Above a bumper 72 mm from the floor, this cover closes a 2.5 kg underwater pool cleaner that stands in sun and chlorinated water; 100,000 are needed a year. With heights from the floor and positions from the vertical hose axis (x sideways, y to the tail, mm), it is screwed to towers at (±82, 38), height 158, and (±66, −62), height 137. It surrounds a turning hose stub 45 across and holds down the stub's gear web at height 150, a gear topping out at 144.5 at (43, 66), and floats topping out at 136.5 at (±72.7, 12.5) and (±72.7, −25.8). A separate trim hooks in at (±40, −90), height 133, and is screwed down at (±70.5, 64), height 182; its handle, underside at 177 over the tail, passes on a 50 N lift and needs finger room, while air must escape and a brush must reach a screen 72 wide at y 100, up to height 92.

Sun decides the material: ASA keeps its colour and toughness outdoors. A domed moulding with 3.5 mm walls, parted at its rim, does every job in one piece.

The crown is dished round the hose stub. A collar there hangs inside to 150.6, so the gear web can rise only 0.6 mm; four slits in it pass air. Ribs end 0.3 mm above the floats, and a small ring ends 0.5 mm above the other gear, so neither needs a fastener.

Four long bosses reach down to the towers and take screws from below, which leaves the outside clean. Two more take the trim's screws and the lift. Sockets at the front catch the trim's legs.

A scoop under the handle falls to 150, which leaves 27 mm for fingers. Slots in the dish and beside the handle vent the dome, and an opening 76 mm wide in the tail reaches up to 92 for the brush.

The part in CadQuery (millimetres):

```python
"""Shell."""

import math
import cadquery as cq

WALL = 3.5
THIN = 2.5
RIB_T = 2.2
DRAFT, FINE = 1, 0.6  # degrees: walls; ribs and bores
PLAY = 0.3  # between mouldings that pass each other
SLIP = 0.15
BARB = 0.6  # how far a snap catches
PILOT_D = 3.3
BOSS_D = 9
BIG_PILOT_D = 3.8
BIG_BOSS_D = 10
RIM = [(0, -130, 0.04, 6), (30, -129, 0.04, 6), (53, -126, 0.05, 5.6), (72, -119, 0.08, 5.2), (86, -109, 0.11, 5), (97, -94, 0.13, 5),
       (105, -74, 0.15, 5), (110, -49, 0.16, 5), (113, -19, 0.17, 5), (115, 14, 0.18, 5), (115, 47, 0.18, 5.2), (114, 76, 0.16, 5.6),
       (111, 94, 0.15, 5.8), (104, 106, 0.14, 6), (91, 113, 0.12, 6.5), (70, 116, 0.08, 8), (36, 116, 0.05, 9), (0, 116, 0.05, 9)]
RIM_Z, CROWN_Z, CROWN_Y, SPINE_R = 72, 190, 70, 300  # heights of rim and crown; the crown's y, and its radius from nose to tail
SCALLOP_X, SCALLOP_Z, SCALLOP_Y, SCALLOP_DEPTH, SCALLOP_R = 105, 126, (38, -98), 3.4, 90  # the long hollow in each flank
TAIL_HALF, TAIL_Y, TAIL_LEAN = 64, 115, 4  # the recess in the rear wall
REAR_VENT = (38, 92, 5)  # half width, top and corner radius of the opening through which the screen is brushed
OPENING = [(0, -67), (29, -64), (44, -58), (57, -46), (66, -30), (70, -12), (72, 13), (73, 35), (71, 49), (65, 59), (55, 63), (29, 64), (0, 64)]
DISH_Z, DISH_SLOPE, DISH_LEAN = 175, 0.22, 0.33  # the plane of its edge, and its wall's lean
STEP_R, STEP_Y, STEP_PITCH, STEP_Z, STEP_RISE, STEP_CROWN, STEPS = 86, -31.5, 12, 169, 5, 8, 3
DISH_FLOOR_Z = 154.5
COLLAR_D, COLLAR_BORE, COLLAR_Z, COLLAR_BLEND = 53, 47, 179, 2
PIP_SIZE, PIP_H, PIPS = (2.8, 1.2), 0.4, 4  # on the collar's top
SCOOP = [(199, 61, 42, 19), (176, 60, 46, 18), (163, 57, 51, 16), (150, 50, 59, 12)]  # z, half width, front, corner radius
VENT_AT, VENT_SIZE, VENT_ANGLE = (66, 52), (9.5, 3.4), 62
LUG_X, LUG_Y, LUG_T, LUG_Z = 50.5, (-56, -48.5), 1.4, 159  # two small ribs in the front of the dish
TRIM_SCREW_AT, TRIM_SEAT_Z, TRIM_WELL_D = (70.5, 64), 184, 9.6
SLOT_AT, SLOT_SIZE = (66.5, 77.5), (9.5, 3)
LEG_AT, LEG_SIZE, CATCH_Z = (40, -90), (8, 2), 133  # the snap legs under the nose
DECK_Z = 112
SHELL_SCREWS = [((82, 38), 158), ((66, -62), 137)]  # place, and height of the seat
FLOATS_AT = [(72.7, 12.5), (72.7, -25.8)]
FLOAT_H = 24.5
GEARBOX_AT = (0, 56)
STEER_MODULE, STEER_PINION, IDLER_WHEEL, CONE_TEETH = 1, 11, 78, 147
STEER_CENTRES = STEER_MODULE * (STEER_PINION + IDLER_WHEEL) / 2, STEER_MODULE * (STEER_PINION + CONE_TEETH) / 2
IDLER_Y = (STEER_CENTRES[1] ** 2 + GEARBOX_AT[1] ** 2 - STEER_CENTRES[0] ** 2) / (2 * GEARBOX_AT[1])
IDLER_AT = (math.sqrt(STEER_CENTRES[1] ** 2 - IDLER_Y ** 2), IDLER_Y)
IDLER_Z = 129.5
IDLER_T = 5
IDLER_HUB = 2.5
PINION_H = 7.5
IDLER_TOP = IDLER_Z + IDLER_T + IDLER_HUB + PINION_H
CONE_WEB_Z = 150


def tan(degrees):
    return math.tan(math.radians(degrees))


def polar(r, degrees, about=(0, 0)):
    return about[0] + r * math.cos(math.radians(degrees)), about[1] + r * math.sin(math.radians(degrees))


def pair(*places):
    """Each place on the left and on the right."""
    return [(side * x, y) for x, y in places for side in (1, -1)]


def mirrored(half):
    """A whole outline from its half on +x."""
    return [*half, *((-x, *rest) for x, *rest in reversed(half) if x)]


def both(solid):
    """A feature on +x and its mirror image."""
    return [solid, solid.mirror("YZ")]


def group(*solids):
    """Several solids on one workplane."""
    return cq.Workplane().newObject(list(solids))


def oblong(xs, ys, r=0):
    wire = cq.Wire.makePolygon([(xs[0], ys[0]), (xs[1], ys[0]), (xs[1], ys[1]), (xs[0], ys[1])], close=True)
    return wire.fillet2D(r, wire.Vertices()) if r else wire


def about(middle, width):
    return middle - width / 2, middle + width / 2


def prism(wire, z0, z1, draft=DRAFT):
    """The outline at z0, drawn to z1; it narrows on the way by the draft."""
    face = cq.Face.makeFromWires(wire)
    solid = cq.Solid.extrudeLinear(face, face.normalAt() * abs(z1 - z0), draft)
    return (solid if (solid.Center().z > 0) == (z1 > z0) else solid.mirror("XY")).translate(cq.Vector(0, 0, z0))


def post(at, d, z0, z1, draft=FINE):
    """A boss, pin or hole of diameter d at z0; it narrows toward z1 by the draft."""
    height, plane = abs(z1 - z0), cq.Plane((*at, z0), (3, 2, 0), (0, 0, z1 - z0))
    return cq.Solid.makeCone(d / 2, d / 2 - height * tan(draft), height).moved(cq.Location(plane))


def pilot(at, d, z0, z1):
    """The hole for a thread-forming screw that enters at z0, with its lead-in."""
    return post(at, d + abs(z1 - z0) * tan(FINE), z0, z1).fuse(post(at, d + 1.2, z0, z0 + math.copysign(0.8, z1 - z0), 45))


def slot(at, size, angle):
    return cq.Workplane(origin=(*at, 0)).slot2D(*size, angle).val()


def inset(points, by):
    """A closed outline of points, anticlockwise, moved inward."""
    spots = [cq.Vector(*p[:2]) for p in points]
    ways = [((spots[(k + 1) % len(spots)] - p).normalized() + (p - spots[k - 1]).normalized()).normalized() for k, p in enumerate(spots)]
    return [(p.x - by * w.y, p.y + by * w.x) for p, w in zip(spots, ways)]


def distances(points):
    """How far along the line through the points each of them lies."""
    run = [0.0]
    for a, b in zip(points, points[1:]):
        run.append(run[-1] + (b - a).Length)
    return run


def flowing(rings, ruled=False):
    """A solid lofted through closed, smooth rings of points."""
    rings = [[cq.Vector(p) for p in ring] for ring in rings]
    knots = distances(rings[0] + rings[0][:1])
    return cq.Solid.makeLoft([cq.Wire.assembleEdges([cq.Edge.makeSpline(ring, periodic=True, parameters=knots)]) for ring in rings], ruled)


def meridian(x, y, lean, full, count=17):
    """Points at even steps from the rim, up the wall and over the shoulder, to near the hose axis."""
    fine = []
    for k in range(800):
        turn = (k / 800) ** 2 * math.pi / 2
        rise = math.sin(turn) ** (2 / full)
        share = (1 - lean * rise) * math.cos(turn) ** (2 / full)
        spine = CROWN_Z - (CROWN_Y - share * y) ** 2 / (2 * SPINE_R)
        if share > 0.2:
            fine.append(cq.Vector(share * x, share * y, RIM_Z + rise * (spine - RIM_Z)))
    run = distances(fine)
    spots = []
    for k in range(count):
        s = run[-1] * k / (count - 1)
        i = min(sum(r <= s for r in run), len(run) - 1) - 1
        spots.append(fine[i] + (fine[i + 1] - fine[i]) * ((s - run[i]) / (run[i + 1] - run[i])))
    return spots


def hull(depth):
    """The dome from which shell and trim are cut. The inner ones reach below the rim."""
    rings = list(zip(*(meridian(*station) for station in mirrored(RIM))))
    moved = []
    for i, ring in enumerate(rings):
        below, above = rings[max(i - 1, 0)], rings[min(i + 1, len(rings) - 1)]
        outward = [(ring[(j + 1) % len(ring)] - ring[j - 1]).cross(above[j] - below[j]).normalized() for j in range(len(ring))]
        moved.append([p - n * depth for p, n in zip(ring, outward)])
    foot = RIM_Z - (depth > 0)
    moved[0] = [p + (q - p) * ((foot - p.z) / (q.z - p.z)) for p, q in zip(*moved[:2])]
    moved[-1] = [cq.Vector(p.x, p.y, CROWN_Z - CROWN_Y * (CROWN_Y - 2 * p.y) / (2 * SPINE_R) - depth) for p in moved[-1]]
    return flowing(moved)


def terrace(k, depth):
    """One of the dish's curved steps: a low dome with a rounded nose."""
    r, z = STEP_R - depth, STEP_Z - k * STEP_RISE - depth
    dome_r, turn = (r ** 2 + STEP_CROWN ** 2) / (2 * STEP_CROWN), math.atan(STEP_CROWN / r)
    middle = (dome_r * math.sin(turn), z + STEP_CROWN - dome_r * (1 - math.cos(turn)))
    profile = (
        cq.Sketch()
        .arc((0, z + STEP_CROWN), middle, (r, z))
        .segment((r + 12, z - 40))
        .segment((0, z - 40))
        .close()
        .assemble()
    )
    if not depth:
        profile = profile.vertices(cq.selectors.NearestToPointSelector((r, z, 0))).fillet(3)
    return (
        cq.Workplane("YZ")
        .placeSketch(profile)
        .revolve(360, (0, 0, 0), (0, 1, 0))
        .rotate((0, 0, 0), (0, 0, 1), 10)
        .translate((0, STEP_Y + STEP_R - 1 - k * STEP_PITCH, 0))
    )


def collar(depth):
    """The ring round the hose cone. Inside, it hangs down and keeps the cone gear on its bushing; four slits let the air out from under the dish."""
    if depth:
        long, wide = about(0, 2 * COLLAR_D), about(0, 5)
        slits = [prism(oblong(xs, ys), CONE_WEB_Z, COLLAR_Z + 1, FINE) for xs, ys in ((long, wide), (wide, long))]
        return cq.Workplane(obj=post((0, 0), COLLAR_BORE + 2 * WALL, COLLAR_Z, CONE_WEB_Z + 2 * PLAY)).cut(group(*slits))
    profile = (
        cq.Sketch()
        .polygon([(0, COLLAR_Z), (0, STEP_Z - 4), (COLLAR_D / 2 + 1, STEP_Z - 4), (COLLAR_D / 2, COLLAR_Z), (0, COLLAR_Z)])
        .vertices(cq.selectors.NearestToPointSelector((COLLAR_D / 2, COLLAR_Z, 0)))
        .fillet(1)
    )
    pip = prism(slot((COLLAR_BORE / 2 + 1.1, 0), PIP_SIZE, 90), COLLAR_Z, COLLAR_Z + PIP_H, 30)
    pips = [pip.rotate(cq.Vector(0, 0, 0), cq.Vector(0, 0, 1), 360 * k / PIPS) for k in range(PIPS)]
    return cq.Workplane("XZ").placeSketch(profile).revolve(360, (0, 0, 0), (0, 1, 0)).union(group(*pips))


def dish_round_collar():
    """The dish less the collar, which is blended into the top step."""
    at_foot = lambda p: abs(math.hypot(p.x, p.y) - COLLAR_D / 2 - 0.5) < 0.5 and p.z < COLLAR_Z - 1.5
    return (
        dish(0)
        .cut(collar(0))
        .edges()
        .filter(lambda e: e.geomType() != "LINE" and at_foot(e.positionAt(0.5)))
        .fillet(COLLAR_BLEND)
    )


def dish(depth):
    """What is taken out of the crown round the hose cone."""
    edge, rear = mirrored(OPENING), len(OPENING) - 1
    rings = [[(x, y, DISH_Z + DISH_SLOPE * y + up) for x, y in inset(edge[rear:] + edge[:rear], -up * DISH_LEAN - depth)] for up in (-27, 18)]
    ground = cq.Workplane(origin=(0, 0, 110)).rect(200, 200).extrude(DISH_FLOOR_Z - depth - 110)
    steps = group(*(terrace(k, depth).val() for k in range(STEPS)))
    return cq.Workplane(obj=flowing(rings, True)).cut(ground).cut(steps)


def scoop(depth):
    """The finger room, which runs under the handle and out at the tail."""
    rows = [(z - depth * (k > 1) * (k - 1) / 2, half + depth, front - depth, r + depth) for k, (z, half, front, r) in enumerate(SCOOP)]
    return cq.Solid.makeLoft([oblong((-half, half), (front, 160), r).translate(cq.Vector(0, 0, z)) for z, half, front, r in rows])


def tail(depth):
    """The shallow recess in the rear wall, below the handle."""
    half, y = TAIL_HALF + depth * 0.4 + 7, TAIL_Y - depth - 130 * tan(TAIL_LEAN)
    top, foot = ([(-half + less, y + back, z), (half - less, y + back, z), (half - less + 30, y + back + 30, z), (less - half - 30, y + back + 30, z)]
                 for z, back, less in ((RIM_Z + 130, 0, 14), (RIM_Z - 10, 140 * tan(TAIL_LEAN), 7)))
    return cq.Solid.makeLoft([cq.Wire.makePolygon(foot, close=True), cq.Wire.makePolygon(top, close=True)], True)


def scallop(depth):
    """The long hollow in the left flank: blunt at the rear, running out toward the nose."""
    rear, front = SCALLOP_Y
    sections = []
    for k in range(18):
        t = k / 17
        y = rear + (front - rear) * t
        deep = (SCALLOP_DEPTH + 4) * (1 - math.exp(-14 * t)) * (1 - t ** 4) - 4
        x, z = SCALLOP_X - 11 * t ** 2 - 12 * t ** 5, SCALLOP_Z - 16 * t ** 2
        x, z = polar(SCALLOP_R - deep, 16, (x, z))
        r = SCALLOP_R + depth * min(1, 0.3 + 6 * t, 0.3 + 4 * (1 - t))
        sections.append(cq.Workplane(cq.Plane((x, y, z), (1, 0, 0), (0, -1, 0))).circle(r).val())
    return cq.Solid.makeLoft(sections)


def shell_vents():
    """Air leaves by two slots in the dish, and by two under the slots of the trim."""
    return [vent for plan in (slot(VENT_AT, VENT_SIZE, 180 - VENT_ANGLE), slot(SLOT_AT, SLOT_SIZE, 90)) for vent in both(prism(plan, 160, 192, FINE))]


def rear_vent():
    """With the bumper's arch, it lays the screen open to the water and to a brush"""
    half, top, r = REAR_VENT
    return (
        cq.Workplane("XZ", origin=(0, TAIL_Y - 2 * WALL, 0))
        .polyline(mirrored([(half + 1, RIM_Z - 1), (half, top)]))
        .close()
        .extrude(-4 * WALL)
        .edges("|Y and >Z")
        .fillet(r)
    )


def socket_plan(at, wall=0):
    """The slot for a leg of the trim, with room in front for it to bend"""
    return oblong(about(at[0], LEG_SIZE[0] + 2 * (PLAY + wall)), (at[1] - LEG_SIZE[1] - BARB - PLAY - wall, at[1] + SLIP + wall), wall)


def shell_sockets():
    return [prism(socket_plan(at), CATCH_Z, CATCH_Z + 22, -FINE) for at in pair(LEG_AT)]


well_z = TRIM_SEAT_Z - 2
room = cq.Workplane(obj=hull(WALL))
for cutter in (dish(WALL), scoop(WALL), tail(WALL), *both(scallop(WALL))):
    room = room.cut(cutter)
room = (
    room
    .cut(group(*(post(at, BOSS_D + 0.6, z + 32, z) for at, z in SHELL_SCREWS for at in pair(at))))
    .cut(group(*(prism(socket_plan(at, THIN), CATCH_Z + 20, CATCH_Z, FINE) for at in pair(LEG_AT))))
    .cut(group(*(post(at, TRIM_WELL_D + 7, well_z + 8, well_z - THIN) for at in pair(TRIM_SCREW_AT))))
    .cut(group(*(post(at, BIG_BOSS_D, well_z, well_z - 19) for at in pair(TRIM_SCREW_AT))))
    .cut(collar(WALL))
    .cut(group(*(rib for x, y in FLOATS_AT for rib in both(prism(oblong((x + 7, x + 30), about(y, RIB_T)), DECK_Z + FLOAT_H + 35, DECK_Z + FLOAT_H + PLAY, FINE)))))  # keep the floats down
    .cut(group(post(IDLER_AT, 12, SCOOP[-1][0], IDLER_TOP + 0.5).cut(post(IDLER_AT, 8.6, IDLER_TOP, SCOOP[-1][0] + 1))))  # keeps the intermediate gear down
)
lugs = both(prism(oblong(about(LUG_X, LUG_T), LUG_Y, 0.5), DISH_FLOOR_Z - 1, LUG_Z))
shell = cq.Workplane(obj=hull(0))
for cutter in (dish_round_collar().cut(group(*lugs)), scoop(0), tail(0), *both(scallop(0))):
    shell = shell.cut(cutter)
shell = (
    shell
    .cut(room)
    .cut(group(post((0, 0), COLLAR_BORE + 0.6, CONE_WEB_Z, COLLAR_Z + 1)))
    .cut(group(*(post(at, TRIM_WELL_D + 3.2, well_z + 10, well_z) for at in pair(TRIM_SCREW_AT))))
    .cut(group(*(pilot(at, BIG_PILOT_D, well_z, well_z - 17.5) for at in pair(TRIM_SCREW_AT))))
    .cut(group(*(pilot(at, PILOT_D, z, z + 14) for at, z in SHELL_SCREWS for at in pair(at))))
    .cut(group(*shell_vents(), *shell_sockets()))
    .cut(rear_vent())
)

result = shell
```
